This piece plugs into the lower end of a robot's folding mast and links it to hinge, latch and brake. Zero is the tube's middle line level with the hinge pin; x rearward, z up the tube, mm.

- Tube: bore 25 × 41, flat sides, convex front and back; it ends at z −12.
- Hinge bushes, 10 outside, at x 4, z 0.
- Three M4 screws at z 12.8: one in front, one on each side at x 5.5.
- Below the tube: a 6 mm latch pin at x 24.4, z −40.1, and two 10 mm brake shoes at x 36.6, z −50.7.
- Forward stop: a fixed 8 mm axle near x 48, z −29.
- The latch's sides run 20.9 from the middle.
- Latch load 444 N at 20 N m, on the latch pin, square to the line from there to the hinge pin.
- Four wires pass up the middle and need an anchor.
- 2,000 a year.

Two tails take the latch load, 222 N each. It passes 33.5 mm from the middle of the root, which is 5.8 thick and 13.4 deep: 222 × 33.5 / 174 = 43 MPa, which glass-filled nylon can carry if the root is rounded. The load pulls the root's front corner open. Left sharp, that corner would at least double the stress, to 86 MPa or more, too near the 100 or so at which damp glass-filled nylon breaks. So it has a radius of 3, which keeps the stress to about 1.4 × 43 = 60 MPa. The shape, with spigot, tails and wire way in one, suits a mould that parts where spigot and tails meet.

The tails' outer faces are 20.35 from the middle, 0.55 inside the latch. Their upper edge is the heel that meets the fixed axle.

The spigot is 40 long and drafted, so alone it would rock. Four narrow crush ribs, 0.25 tight across the bore, take that up as the tube is pressed on. The gate sits on a flat in front, 0.6 clear of the tube, so its stub can't spoil the fit.

Holes for bushes, pin, shoes and screw inserts are drilled and reamed afterwards in a jig, which sets their distances better than moulding. The latch pin's hole is 5.95, for a press fit. A tab on top has two holes for the wires' tie.

CAD program (FreeCAD, mm):

```python
"""Foot knuckle."""

import math
import FreeCAD as App
import Part
from FreeCAD import Vector

SIDES = (-1, 1)
DRAFT = 1
LEAST_DRAFT = 0.6


def tan(degrees):
    return math.tan(math.radians(degrees))


FOOT_X, FOOT_Z = -178, 145  # the hinge pin's place in the robot, from the floor under the wheels' axle
FOOT_OFF = 4  # the pin stands behind the tube's middle, in its flat sides
LOWER_LEAN = 27
MAST_HALF_D, MAST_HALF_W, MAST_WALL = 14, 22, 1.5
MAST_FLAT = (-2, 13)  # the flat sides, from front to rear
MAST_CHAMFER = (-7, 18.5)  # where the convex front begins
MAST_SCREW_X = 5.5
TUBE_FOOT = -12  # lower end of the tube, from the foot pin
PIN_D = 8
BUSH = (8, 10, 5.5, 15, 1)  # bore, outside, length, flange, its thickness
LATCH_PIN, LATCH_PIN_D, LATCH_AXLE = (0, -45), 6, (26, -46)
TAIL_Y = (14.55, 20.35)
TAIL_ROOT_R = 3  # at the front corner of each tail's root, which the latch load pulls open
FOOT_SPARE = 0.6  # the mast rises so far past its place, so that the hooks always drop; its weight then lays the pin against them
LATCH_PIN_HOLE = LATCH_PIN_D - 0.05
BRAKE = (6, -60)
BRAKE_SEAT = 10
SPIGOT_L = 36
SPIGOT_INSET = MAST_WALL + 0.1
RIB_Y, RIB_W, RIB_TIGHT = 10, 0.6, 0.25
GATE_FLAT_X = MAST_WALL + 0.6 - MAST_HALF_D  # a flat on the foot knuckle's front leaves room in the tube for the gate's vestige
TIE_TAB, TIE_HOLE, TIE_HOLES_APART, TIE_HIGH = (2.2, 12, 10), 3, 6, 6
INSERT_D = 5
INSERT_HOLE = 8.5
INSERT_L = 4
FOOT = App.Placement(Vector(FOOT_X, 0, FOOT_Z), App.Rotation(Vector(0, 1, 0), LOWER_LEAN))
LOWER = FOOT * App.Placement(Vector(-FOOT_OFF, 0, 0), App.Rotation())
FORWARD = App.Rotation(Vector(0, 1, 0), -90)  # turns z toward the nose


def outward(side):
    """Turns z toward that side of the robot; y then points down."""
    return App.Rotation(Vector(side, 0, 0), Vector(0, 0, -1), Vector(0, side, 0), "ZXY")


def outline(points):
    """A polygon (x, z). A point's third number is a radius for that corner alone."""
    spots = [Vector(point[0], 0, point[1]) for point in points]
    corners = []
    for i, point in enumerate(points):
        spot = spots[i]
        if len(point) == 2:
            corners.append((spot,))
            continue
        radius = point[2]
        to_last = (spots[i - 1] - spot).normalize()
        to_next = (spots[(i + 1) % len(spots)] - spot).normalize()
        middle = (to_last + to_next).normalize()
        half = to_last.getAngle(to_next) / 2
        reach = radius / math.tan(half)
        corners.append((spot + to_last * reach, spot + middle * (radius / math.sin(half) - radius), spot + to_next * reach))
    edges = []
    for corner, following in zip(corners, corners[1:] + corners[:1]):
        if len(corner) == 3:
            edges.append(Part.Arc(*corner).toShape())
        edges.append(Part.LineSegment(corner[-1], following[0]).toShape())
    return Part.Face(Part.Wire(edges))


def across(profile, half):
    """A profile (x, z) extruded to both sides."""
    return outline(profile).translated(Vector(0, -half, 0)).extrude(Vector(0, 2 * half, 0))


def block(x0, x1, y0, y1, z0, z1, draft=DRAFT):
    """A block that has these sizes at z0 and narrows toward z1."""
    x0, x1 = sorted((x0, x1))
    y0, y1 = sorted((y0, y1))
    wires = []
    for z, off in ((z0, 0), (z1, abs(z1 - z0) * tan(draft))):
        a, b, c, d = x0 + off, x1 - off, y0 + off, y1 - off
        wires.append(Part.makePolygon([Vector(a, c, z), Vector(b, c, z), Vector(b, d, z), Vector(a, d, z), Vector(a, c, z)]))
    return Part.makeLoft(wires, True, True)


def drilled_hole(d, depth):
    """A blind hole down from z = 0, with the drill's point."""
    point = Part.makeCone(0, d / 2, 0.3 * d, Vector(0, 0, -depth - 0.3 * d))
    return Part.makeCylinder(d / 2, depth, Vector(0, 0, -depth)).fuse(point)


def mast_section(inset, z):
    """The mast's outline: a crowned back, flat sides, two chamfers and a convex front."""
    front, rear = MAST_FLAT
    x, y = MAST_CHAMFER
    radius = max(2 - inset, 0.8)
    deep = inset + radius  # the centres of the rounded corners lie so far inside the outline

    rise = MAST_HALF_D - rear
    rear_r = (MAST_HALF_W**2 + rise**2) / (2 * rise)
    rear_mid = Vector(MAST_HALF_D - rear_r, 0, 0)
    rise = MAST_HALF_D + x
    front_r = (y**2 + rise**2) / (2 * rise)
    front_mid = Vector(front_r - MAST_HALF_D, 0, 0)

    # directions square to the flat side and to the chamfer
    flat = Vector(0, 1, 0)
    slant = Vector(y - MAST_HALF_W, front - x, 0).normalize()

    side_y = MAST_HALF_W - deep
    a = Vector(rear_mid.x + math.sqrt((rear_r - deep)**2 - side_y**2), side_y, 0)
    b = Vector(front + deep * (slant.y - 1) / slant.x, side_y, 0)
    away = slant.dot(b - front_mid)
    c = front_mid + slant * away + Vector(-slant.y, slant.x, 0) * math.sqrt((front_r - deep)**2 - away**2)

    arcs = []
    for centre, n1, n2 in ((a, (a - rear_mid).normalize(), flat), (b, flat, slant), (c, slant, (c - front_mid).normalize())):
        arcs.append([centre + n1 * radius, centre + (n1 + n2).normalize() * radius, centre + n2 * radius])
    arcs += [[Vector(p.x, -p.y, 0) for p in reversed(arc)] for arc in reversed(arcs)]

    crowns = {2: Vector(inset - MAST_HALF_D, 0, 0), 5: Vector(MAST_HALF_D - inset, 0, 0)}
    edges = []
    for i, arc in enumerate(arcs):
        start, end = arc[2], arcs[(i + 1) % 6][0]
        edges.append(Part.Arc(*arc).toShape())
        if i in crowns:
            edges.append(Part.Arc(start, crowns[i], end).toShape())
        else:
            edges.append(Part.LineSegment(start, end).toShape())
    return Part.Wire(edges).translated(Vector(0, 0, z))


def mast_plug(inset, z0, z1, draft=LEAST_DRAFT):
    """The mast's outline as a solid, set in so far at z0 and narrowing toward z1."""
    return Part.makeLoft([mast_section(inset, z0), mast_section(inset + abs(z1 - z0) * tan(draft), z1)], True, True)


def mast_screws(z):
    """On the tube's skin with z outward: one on each flat side and one on the front."""
    sides = [App.Placement(Vector(MAST_SCREW_X, side * MAST_HALF_W, z), outward(side)) for side in SIDES]
    return sides + [App.Placement(Vector(-MAST_HALF_D, 0, z), FORWARD)]


SOCKET_SCREW_Z = 12.8


def in_tube(x, z):
    """A place given from the foot pin, level and plumb, in the frame of the lower tube."""
    point = LOWER.inverse().multVec(Vector(FOOT_X + x, 0, FOOT_Z + z))
    return point.x, point.z


def tail_edge():
    """The tail's outline; its upper edge bears on the latch axle as the hard stop."""
    axle = App.Rotation(Vector(0, 0, 1), -FOOT_SPARE).multVec(Vector(*LATCH_AXLE, 0))
    x, z = in_tube(axle.x, axle.y)
    axle_at, root = Vector(x, z, 0), Vector(MAST_HALF_D - SPIGOT_INSET, TUBE_FOOT, 0)
    length = (axle_at - root).Length
    turn = App.Rotation(Vector(0, 0, 1), -math.degrees(math.asin(PIN_D / 2 / length)))
    way = turn.multVec((axle_at - root).normalize())
    heel = root + way * (length + 5)
    pin_x, pin_z = in_tube(*LATCH_PIN)
    shoe_x, shoe_z = in_tube(*BRAKE)
    front, corner = MAST_FLAT[0] + 1, TUBE_FOOT + 0.1  # the rounded corner runs just past the tube's end, where the tails are trimmed
    return [(front - 5, TUBE_FOOT + 1), (root.x, TUBE_FOOT + 1), (root.x, root.y), (heel.x, heel.y), (shoe_x + 8, shoe_z - 4),
            (shoe_x + 3.5, shoe_z - 8.3), (shoe_x - 4, shoe_z - 8.3), (pin_x - 7.5, pin_z - 4), (pin_x - 7.8, pin_z + 10),
            (MAST_FLAT[0] + 3, TUBE_FOOT - 8), (front, corner, TAIL_ROOT_R), (front - 5, corner)]


def foot_bore():
    top, half = TUBE_FOOT + SPIGOT_L + 4, TAIL_Y[0] - 0.05
    plug = mast_plug(SPIGOT_INSET + INSERT_L - 0.1, TUBE_FOOT, top)
    return plug.common(block(-20, 20, -half, half, TUBE_FOOT, top, LEAST_DRAFT))


def spigot_ribs(root, tip):
    """Two narrow crush ribs in front and two behind keep a drafted spigot from rocking. The tube is pressed on and flattens them."""
    lead, crest = math.copysign(1, root - tip), MAST_WALL - RIB_TIGHT / 2
    crests = [(root, crest), (tip + 4 * lead, crest), (tip + lead, MAST_WALL + 0.8)]
    ribs = Part.makeLoft([mast_section(inset, z) for z, inset in crests], True, True)
    ribs = ribs.cut(mast_plug(MAST_WALL + 1.2, root, tip, 0))
    ribs = ribs.common(block(-20, 20, RIB_Y - RIB_W / 2, RIB_Y + RIB_W / 2, tip, root, -LEAST_DRAFT))
    return ribs.fuse(ribs.mirror(Vector(0, 0, 0), Vector(0, 1, 0)))


TAB_BACK = MAST_HALF_D - SPIGOT_INSET - 1.4
FOOT_TAB = Vector(0, 0, TUBE_FOOT + SPIGOT_L + 4)


def tie_tab():
    """Stands on a spigot's end. The wires' tie is threaded through its two holes, so it can't slide off."""
    thick, wide, high = TIE_TAB
    return block(TAB_BACK - thick, TAB_BACK, -wide / 2, wide / 2, 0, high)


def tie_holes(tab):
    thick = TIE_TAB[0]
    return [Part.makeCylinder(TIE_HOLE / 2, thick, tab + Vector(TAB_BACK - thick, side * TIE_HOLES_APART / 2, TIE_HIGH), Vector(1, 0, 0))
            for side in SIDES]


def cross_hole(d, x, z):
    """A hole through both sides."""
    return Part.makeCylinder(d / 2, 60, Vector(x, -30, z), Vector(0, 1, 0))


drilled = True

top = TUBE_FOOT + SPIGOT_L + 4
knuckle = mast_plug(SPIGOT_INSET, TUBE_FOOT, top).fuse(spigot_ribs(TUBE_FOOT, top)).removeSplitter()
knuckle = knuckle.cut(foot_bore())
knuckle = knuckle.cut(block(-MAST_HALF_D, GATE_FLAT_X, -RIB_Y, RIB_Y, TUBE_FOOT, top, 0))
for side in SIDES:
    tail = across(tail_edge(), 30).common(block(-30, 80, side * TAIL_Y[0], side * TAIL_Y[1], TUBE_FOOT, -60, LEAST_DRAFT))
    knuckle = knuckle.fuse(tail).removeSplitter()
knuckle = knuckle.fuse(tie_tab().translated(FOOT_TAB)).removeSplitter()
if drilled:
    for hole in tie_holes(FOOT_TAB):
        knuckle = knuckle.cut(hole)
    knuckle = knuckle.cut(cross_hole(BUSH[1], FOOT_OFF, 0))
    for d, place in ((LATCH_PIN_HOLE, LATCH_PIN), (BRAKE_SEAT, BRAKE)):
        knuckle = knuckle.cut(cross_hole(d, *in_tube(*place)))
    for place in mast_screws(SOCKET_SCREW_Z):
        knuckle = knuckle.cut(drilled_hole(INSERT_D, INSERT_HOLE).transformed(place.toMatrix()))

result = knuckle.removeSplitter()
Part.show(result)
```
